- Catches a gauge's pointer when the power is off. It must stop it 1 to 3 degrees below zero.
- Datum: front face of the dial, a 0.91 mm aluminium sheet.
- The pin sits in a 1.9 mm hole, 20.8 mm from the pointer's axis and 9.4 degrees beyond the zero mark.
- The pointer's blade runs 2.1 to 3.0 mm above the dial. Where it meets the pin it is 0.84 mm wide.
- A hairspring presses the pointer home with 0.019 N mm.
- Free room: 6 mm in front of the dial, 2.1 mm behind it.
- The pin is in plain sight, and must not work loose with vibration.
- 3,000 a year.

The force is tiny: 0.019 N mm at 20.8 mm is about 0.001 N. Position and a lasting fixing matter, not strength.

The head's diameter sets the stopping angle. With a 4 mm head, pin and blade touch when their centre lines are 2 + 0.42 mm apart, which at 20.8 mm is 6.7 degrees. From 9.4 degrees that leaves about 2.7 below zero. The head is 3.2 mm high, so it covers the blade's full thickness with 0.2 mm over.

A 1.8 mm stem passes through the dial and is upset behind it to 2.8 mm, which bears 0.45 mm all round the hole. The stem has to fit the 1.9 mm hole closely: a 1.6 mm stem could be riveted 0.15 mm off centre, which moves the stop by 0.4 degrees and can put it 3.1 below zero, past the limit of 3. With 1.8 mm, the 0.05 mm left each way keeps the stop 2.6 to 2.9 below zero. Aluminium 5052 is soft enough to rivet without bending the sheet. The pin is turned in one chucking and anodised black first.

The part in FreeCAD (millimetres):

```python
"""Stop pin."""

import FreeCAD as App
import Part
from FreeCAD import Vector

DIAL_T = 0.91
STOP_D = 4
STOP_H = 3.2
STOP_STEM = 1.8
UPSET_D = 2.8
UPSET_H = 0.6

DOWN = Vector(0, 0, -1)

head = Part.makeCylinder(STOP_D / 2, STOP_H)
stem = Part.makeCylinder(STOP_STEM / 2, DIAL_T, Vector(0, 0, 0), DOWN)
# riveted behind the dial
upset = Part.makeCylinder(UPSET_D / 2, UPSET_H, Vector(0, 0, -DIAL_T), DOWN)

result = head.multiFuse([stem, upset]).removeSplitter()
Part.show(result)
```
